- The visible upper half of a dock tower, round a bag chamber and a riser that carries a 230 V plug.
- Datum: z from the floor; sizes in mm.
- Lower shell: ends at z 233 with an outline of 149.8 × 269.8, corners 24.9, sides leaning in by 0.52 degrees. The line must run on. Its locating rim stands 5 high, 3.7 inside the outline, with a gap of 39 at the middle of the front for the light bar.
- Bag chamber: lowered in last and screwed to the lower shell. Its flange has its underside at z 378, and its edge lies 3.7 inside the tower's outline at z 394. Its body, 117 × 178, goes down through the shell's top, and so does the elbow on its right side, which reaches 124.1 from the tower's middle.
- Lid: underside at z 392, top at 395.5. A finger must get under it from the left.
- A light bar, 27 × 5.5, sits at the middle of the front, on the seam.
- No screws may show.
- Someone may lift the 4.9 kg dock by the top edge.
- 40,000 shells a year.

With no visible screws allowed, I let the bag chamber hold the shell. A ledge 2 mm thick runs round the inside, with its top at z 378, and the chamber's flange clamps it down. Lifting by the rim puts 48 N on the ledge. Even if only 100 mm of it bears at a 5.5 mm lever, the stress is 6 × 2.64 / 2² = 4.0 MPa, which is low for PC-ABS.

A ledge as thick as the wall it stands on would bring the stress down to 6 × 2.64 / 3.5² = 1.3 MPa, but would leave a sink line round the visible face. So its underside is at z 376, which makes it 57% of the wall.

The wall is 3.5 mm, which leaves 0.2 mm of play round the lower shell's locating rim. The 0.52 degree lean continues the tower's line and is also the draft.

The shell ends at z 394, just under the lid's top, with a 1.5 mm rounded edge. A notch in the left rim, 36 mm long and down to z 383, gives a finger 9 mm under the lid. The light bar's opening is cut up from the seam, so it needs no slide.

It is injection moulded in PC-ABS V0, because it encloses mains parts.

The part in build123d (millimetres):

```python
"""Upper shell."""

import math
from build123d import *

THICK = 3.5
DRAFT = 0.6
TOWER_X, TOWER_Y, TOWER_CORNER, TOWER_DRAFT = (118.5, 272.5), 137, 27, 0.52
BASE_TOP = 4
SEAM = 233
RIM = 394
LIGHT = (27, 5.5)
CHAMBER_FLANGE = 378
LEDGE_T = 2  # thinner than the wall, to keep a sink line off the visible face
LID_NOTCH = (172, 208, 383)  # for a finger, in the rim on the left: its ends and its floor
END = Plane.YZ  # sketch in y and z; its depth runs along x
SIDE = Plane.XZ  # sketch in x and z; its depth runs along -y


def outline(*corners, r=0):
    """A sketch of straight sides. A corner is (x, y), rounded by r, or (x, y, radius)."""
    points = [Vector(c[0], c[1]) for c in corners]
    arcs = []
    for k, corner in enumerate(corners):
        at, radius = points[k], corner[2] if len(corner) > 2 else r
        back, on = (points[k - 1] - at).normalized(), (points[(k + 1) % len(points)] - at).normalized()
        half = math.radians(back.get_angle(on)) / 2
        reach = radius / math.tan(half)
        middle = at + (back + on).normalized() * (radius / math.sin(half) - radius) if radius else at
        arcs.append((at + back * reach, middle, at + on * reach))
    edges = []
    for arc, following in zip(arcs, arcs[1:] + arcs[:1]):
        if (arc[0] - arc[2]).length > 1e-5:
            edges.append(Edge.make_three_point_arc(*arc))
        if (arc[2] - following[0]).length > 1e-5:
            edges.append(Edge.make_line(arc[2], following[0]))
    return Face(Wire(edges))


def oblong(x0, x1, y0, y1, r=0, grow=0):
    (x0, x1), (y0, y1) = sorted((x0, x1)), sorted((y0, y1))
    return outline((x0 - grow, y0 - grow), (x1 + grow, y0 - grow), (x1 + grow, y1 + grow), (x0 - grow, y1 + grow), r=r)


def prism(sketch, z0, z1, draft=DRAFT, on=Plane.XY):
    """The sketch extruded from z0 to z1 along the normal of a plane; it narrows from z0 by the draft."""
    solid = Solid.extrude(Pos(0, 0, z0) * sketch.face(), (0, 0, z1 - z0))
    if draft:
        sides = [f for f in solid.faces() if f.bounding_box().size.Z > 1e-3]
        solid = solid.draft(sides, Plane((0, 0, z0), z_dir=(0, 0, z1 - z0)), draft)
    return solid if on == Plane.XY else Location(on) * solid


def across(sketch, y0=-250, y1=250):
    """A sketch in x and z, extruded along y."""
    return prism(sketch, -y0, -y1, 0, SIDE)


def along(sketch, x0, x1, draft=0):
    """A sketch in y and z, extruded along x."""
    return prism(sketch, x0, x1, draft, END)


def several(things):
    return list(things) if isinstance(things, (list, tuple)) else [things]


def pocket(sketches, z0, z1, draft=DRAFT, on=Plane.XY):
    cut([prism(s, z0, z1, draft, on) for s in several(sketches)])


def cut(tools):
    add(tools, mode=Mode.SUBTRACT)


def tower_plan(z, inset=0.0):
    inset += (z - BASE_TOP) * math.tan(math.radians(TOWER_DRAFT))
    return oblong(*TOWER_X, -TOWER_Y, TOWER_Y, TOWER_CORNER - inset, -inset)


def tower(z0, z1, inset=0.0):
    return prism(tower_plan(z0, inset), z0, z1, TOWER_DRAFT)


def light_outline(grow=0.0):
    half, top = LIGHT[0] / 2 + grow, SEAM + LIGHT[1] + grow
    return outline((-half - 0.1, SEAM), (half + 0.1, SEAM), (half, top, 2), (-half, top, 2))


ledge = CHAMBER_FLANGE - LEDGE_T
with BuildPart() as part:
    add(tower(SEAM, RIM))
    fillet(part.edges().group_by(Axis.Z)[-1], 1.5)
    cut(tower(SEAM, ledge, THICK))
    pocket(tower_plan(RIM, THICK - 0.3), RIM, CHAMBER_FLANGE)
    pocket(tower_plan(ledge, 9), ledge, CHAMBER_FLANGE)
    cut(along(light_outline(0.05), TOWER_X[0], TOWER_X[0] + 10))
    x0, x1, floor = LID_NOTCH
    cut(across(outline((x0 - 3, RIM + 1), (x0, floor, 5), (x1, floor, 5), (x1 + 3, RIM + 1)), TOWER_Y - 10, TOWER_Y))

result = part.part
```
